- Holds an obstacle sensor out in front of a wall-climbing robot and leads its cable back.
- Datum: front face of the mounting block. The block is 24 mm deep, threaded M12 x 1.5 right through; a cable socket takes the rear 8 mm.
- Sensor housing: M12 x 1.5 through a 15 mm floor. From its rear face to the sensor's face is 72 mm.
- The robot's wheels reach 89 mm ahead of the datum. The sensor must look past them.
- Cable: 4 mm, without a plug when it is threaded through.
- Load: a careless hand, 100 N sideways at the sensor's face.
- Rain, paint and solvent wipes; 40 a year.

Reach comes first. With 72 mm of housing and sensor, a body 27 mm long puts the sensor's face at 99 mm, 10 mm past the wheels.

The stem is turned from 303 stainless bar, which stands solvent and needs no paint. Each end is 15 mm long, with 12 mm of M12 x 1.5 thread. In the block that leaves 1 mm to the cable socket; in the housing it fills the floor. The 14 mm body gives a shoulder at both ends to tighten against.

A 5 mm bore passes the cable. The weakest place is the thread relief, 9.6 mm across and 3 long, which lets the shoulders seat fully. There 100 N at up to 102 mm gives 10,200 / 80 = 127 MPa, which the steel bears without taking a set.

The model, in CadQuery:

```python
"""Sonar stem."""

import cadquery as cq

STEM_D = 14
STEM_L = 27
STEM_THREAD = (12, 15)
STEM_BORE = 5
STEM_NECK = (9.6, 3)  # thread relief

(m, length), (neck, relief) = STEM_THREAD, STEM_NECK

stem = cq.Workplane("XY").circle(STEM_D / 2).extrude(STEM_L)
for end in (">Z", "<Z"):
    stem = (
        stem.faces(end).workplane().circle(neck / 2).extrude(relief)
        .faces(end).workplane().circle(m / 2).extrude(length - relief)
        .faces(end).edges().chamfer(1)
    )
stem = stem.faces(">Z").workplane().hole(STEM_BORE)

result = stem
```
